The electronics in a cargo drone's nose need a removable roof. It sits on the rim of a lower shell with a 3 mm wall. From the middle of that rim's front edge, the outline runs through (±69, 0), (±155, 76), (±218, 159), (±222, 204) and (±198, 305) mm, sideways and aft. The lower shell's rim ends about 157 mm aft; from there the roof's edge passes 4 mm over the drone's frame and arm sockets. Two posts with M4 threads end 45 mm above the rim at (±146, 182). A metal stand, its top 79 mm above the rim, supports a 0.7 kg lidar and, under it, a collar 150 mm across at (0, 206), held by four M4 screws on a 76 mm circle, with a cable up the middle. These screws come from under the stand, which unbolts from the frame and comes off with the roof. Two antennas with M12 studs stand upright at (±178, 220). Rain must not run in at the front joint, and the roof comes off for service. 200 a year.

Thermoforming would be cheaper to tool for 200 a year, but it can't form screw wells and a lip on the inside. So the hood is moulded in PC-ABS with a 3 mm wall. Only the front edge is thicker, up to 5.6 mm where it runs into the lip, so that the core can draw; sink marks can show there. The sides lean in toward the top, which lets it leave the mould.

A lip along the front part of the edge reaches 4 mm down inside the lower shell. It steadies the two walls against each other, but it doesn't keep rain out: water that gets between the edges runs down the outside of the lip and into the nose. So a strip of closed-cell foam, 3 mm wide and 3 mm thick, is stuck on the lower shell's rim. The hood's edge stands 2 mm above that rim, squeezes the strip to 2 mm and so seals the joint. The edge steps down again 162 mm aft, 5 mm past the end of the rim.

The roof's underside rests on the lidar's stand, so the plastic is only clamped between stand and collar and doesn't carry its weight. It has a 30 mm cable hole and four 4.5 mm screw holes there.

Flat facets slope from the roof to the edge. Two round seats, 65 mm above the rim, give the antennas a level base on those slopes. Two wells lead down to the posts, with 3 mm of floor under the screw heads.

The model, in CadQuery:

```python
"""Hood. Upper shell of the nose, with seats for the turret and the two antennas.

The middle of the rim's front edge is at (0, -504, 660); y runs aft and z up.
The chin is the lower shell, and the turret is the lidar on its collar."""

import math
import cadquery as cq

SHELL = 3
BELT_Z = 660
HOOD_Z = 742
BELT = [(69, -504), (155, -428), (218, -345), (222, -300), (198, -199)]     # front corner, cheek, and back to the rear corner
CREASE, SHOULDER, CROWN = (63, -468, 694), (157, -316, 724), (35, -378, HOOD_Z)
FACETS = [((0, -504, 668), (63, -504, 668), CREASE), ((0, -468, 694), CREASE, CROWN), (CREASE, SHOULDER, CROWN),
          (CREASE, (152, -428, 667), SHOULDER), (SHOULDER, (130, -205, HOOD_Z), (112, -310, HOOD_Z)),
          (SHOULDER, (222, -300, 688), (186, -205, 728))]
LIP_DEPTH, LIP_INSETS, LIP_END = 4, (2.8, 4.6, 5.9), -352     # the hood's lip in the chin: its root, its tip and its inside
SEAL, SEAL_END = 2, -342        # squeezed foam between the chin's rim and the hood's edge; the edge is raised for it up to here
TURRET_Y = -298
TURRET_CIRCLE = 76
ANTENNA, ANTENNA_Z, POST, POST_TOP = (178, -284), 725, (146, -322), 705
THREAD = {3: (0.5, 2.5, 3.4), 4: (0.7, 3.3, 4.5), 5: (0.8, 4.2, 5.5), 6: (1, 5, 6.6), 8: (1.25, 6.8, 9), 10: (1, 9, 11), 12: (1.75, 10.2, 13.5), 16: (1.5, 14.5, 17.5)}
BOTH = (-1, 1)


def polar(r, angle):
    return r * math.cos(math.radians(angle)), r * math.sin(math.radians(angle))


def circle(d, count, first=0):
    return [polar(d / 2, first + 360 * k / count) for k in range(count)]


def pair(point):
    return [(way * point[0], point[1]) for way in BOTH]


def holes(places, z, d, depth):
    """Cutters that reach down from z."""
    return cq.Workplane("XY", origin=(0, 0, z)).pushPoints(places).circle(d / 2).extrude(-depth)


def clear(places, z, d, depth):
    return holes(places, z, THREAD[d][2], depth)


def cones(places, z, bottom, top, height):
    return cq.Workplane(obj=cq.Compound.makeCompound(
        [cq.Solid.makeCone(bottom, top, height, cq.Vector(x, y, z)) for x, y in places]))


def beyond(point, normal):
    """Everything on the normal's side of a plane."""
    return cq.Workplane(cq.Plane(origin=point, normal=normal)).rect(2000, 2000).extrude(1000)


def nose_plan(corners, z, inset=0):
    front, cheek, side, *rear = corners
    plan = (
        cq.Workplane("XY", origin=(0, 0, z))
        .moveTo(-front[0], front[1])
        .lineTo(*front)
        .threePointArc(cheek, side)
    )
    for x, y in [*rear, *[(-x, y) for x, y in rear[::-1]], (-side[0], side[1])]:
        plan = plan.lineTo(x, y)
    wire = plan.threePointArc((-cheek[0], cheek[1]), (-front[0], front[1])).close().val()
    return wire.offset2D(-inset, "intersection")[0] if inset else wire


def loft(*plans):
    return cq.Workplane(obj=cq.Solid.makeLoft(list(plans), True))


def hood_body(inset):
    """The hood's faceted body, a distance inside its skin."""
    top = [(x * 0.93, -300 + (y + 300) * 0.93) for x, y in BELT]
    body = loft(nose_plan(BELT, BELT_Z, inset), nose_plan(top, HOOD_Z - inset, inset))
    for k, facet in enumerate(FACETS):
        for way in BOTH if k > 1 else (1,):
            a, b, c = (cq.Vector(way * x, y, z) for x, y, z in facet)
            normal = (b - a).cross(c - a).normalized()
            if normal.z < 0:
                normal = normal * -1
            body = body.cut(beyond(a - normal * inset, normal))
    return body.union(cones(pair(ANTENNA), ANTENNA_Z - inset - 40, 21 - inset, 18 - inset, 40))


TURRET_HOLES = circle(TURRET_CIRCLE, 4, 45)
TURRET_SCREWS = [(x, TURRET_Y + y) for x, y in TURRET_HOLES]


def hood_wells():
    return cones(pair(POST), POST_TOP + SHELL, 4.5, 5.5, 35)


def hood_lip():
    """Reaches down inside the chin's rim, so that the two shells steady each other. It doesn't keep rain out by itself."""
    root, tip, inside = LIP_INSETS
    return (
        hood_body(1)
        .cut(beyond((0, 0, BELT_Z + SEAL), (0, 0, -1)))
        .union(loft(nose_plan(BELT, BELT_Z - LIP_DEPTH, tip), nose_plan(BELT, BELT_Z + SEAL, root)))
        .cut(loft(nose_plan(BELT, BELT_Z - LIP_DEPTH - 1, inside), nose_plan(BELT, HOOD_Z, inside + 1)))
        .cut(beyond((0, LIP_END, BELT_Z), (0, 1, -0.05)))
    )


posts = hood_body(1).intersect(cones(pair(POST), POST_TOP, 7, 8, 35))
foam = (        # room for the foam
    cq.Workplane("XY")
    .box(500, 200, 2 * SEAL, centered=(True, False, True))
    .translate((0, SEAL_END - 200, BELT_Z))
)

result = (
    posts
    .union(hood_body(0).cut(hood_body(SHELL)))
    .cut(foam)
    .union(hood_lip())
    .cut(hood_wells())
    .cut(clear(pair(POST), POST_TOP + SHELL, 4, SHELL))
    .cut(holes(pair(ANTENNA), ANTENNA_Z, 12.5, SHELL))
    .cut(holes([(0, TURRET_Y)], HOOD_Z, 30, SHELL))
    .cut(clear(TURRET_SCREWS, HOOD_Z, 4, SHELL))
)
```
